Two die springs press the blade shaft of a cable stripper down on the cable. Each spring needs a seat at both ends, and all four seats should be alike. That makes 1200 a year.

- The spring is 30.7 mm outside and 16.8 mm inside. It stands between a sliding block below and a fixed bar 30 mm wide above.
- An M12 adjusting screw slides up and down in spring and seats. It crosses the block's top in a slot 13 mm wide, which the lower seat must bridge.
- Block and bar are 82 mm apart with the head shut, and 70 mm at full lift. The seats must stop the lift there.
- With the head shut the spring must be 76 mm long, which gives 1530 N. At full lift it gives 2230 N.
- The spring must not buckle or rub on the screw's thread.

Each seat has three jobs: to bear the spring, to guide it and to stop the lift. One turned piece, a flange with a sleeve, does all three, and free-cutting steel suits 1200 a year from the bar.

The flange is 30 mm in diameter and 3 mm thick. Two of them take 6 of the 82 mm, which leaves the spring its 76 mm. The flange spans the block's 13 mm slot with 8.5 mm to spare on each side.

The sleeve is 16 mm outside, with 0.8 mm of play in the spring, and its 12.5 mm bore slides over the M12 screw. Thread and coils therefore never touch.

The whole seat is 35 mm long. Two of them meet at 70 mm, so their sleeves form the stop for the lift and no extra part is needed. The sleeve ends then bear on a ring of about 54 mm², from the bore to a 15 mm circle inside the chamfer.

CAD program (FreeCAD, mm):

```python
"""Spring seat. The sleeves of the two seats guide the spring, and meet at full lift."""

import FreeCAD as App
import Part
from FreeCAD import Vector

ROLLER_Z, CENTRES = 660, 90
BLADE_Z = ROLLER_Z + CENTRES  # the blade shaft at its lowest
LIFT, SETTING = 12, 1.8  # its whole travel, which frees the largest cable of each channel, and how far it is raised for the cable in the machine
SHAFT_Z = BLADE_Z + SETTING
BAR_Z = 891
BLOCK_ABOVE = 59
SEAT_D, SEAT_THICK, SEAT_SLEEVE_D, SEAT_BORE = 30, 3, 16, 12.5
SPRING_Z = SHAFT_Z + BLOCK_ABOVE + SEAT_THICK
SPRING_FITTED = BAR_Z - SEAT_THICK - SPRING_Z
EDGE = 0.5  # chamfer on turned edges

SEAT_LENGTH = SEAT_THICK + (SPRING_FITTED + SETTING - LIFT) / 2

# Half section, from the bore outwards
SPRING_SEAT = [
    (SEAT_BORE / 2, 0),
    (SEAT_D / 2 - EDGE, 0),
    (SEAT_D / 2, EDGE),
    (SEAT_D / 2, SEAT_THICK - EDGE),
    (SEAT_D / 2 - EDGE, SEAT_THICK),
    (SEAT_SLEEVE_D / 2, SEAT_THICK),
    (SEAT_SLEEVE_D / 2, SEAT_LENGTH - EDGE),
    (SEAT_SLEEVE_D / 2 - EDGE, SEAT_LENGTH),
    (SEAT_BORE / 2, SEAT_LENGTH),
]

points = [Vector(r, 0, z) for r, z in SPRING_SEAT]
profile = Part.Face(Part.makePolygon(points + points[:1]))
seat = profile.revolve(Vector(0, 0, 0), Vector(0, 0, 1), 360)

result = seat
Part.show(result)
```
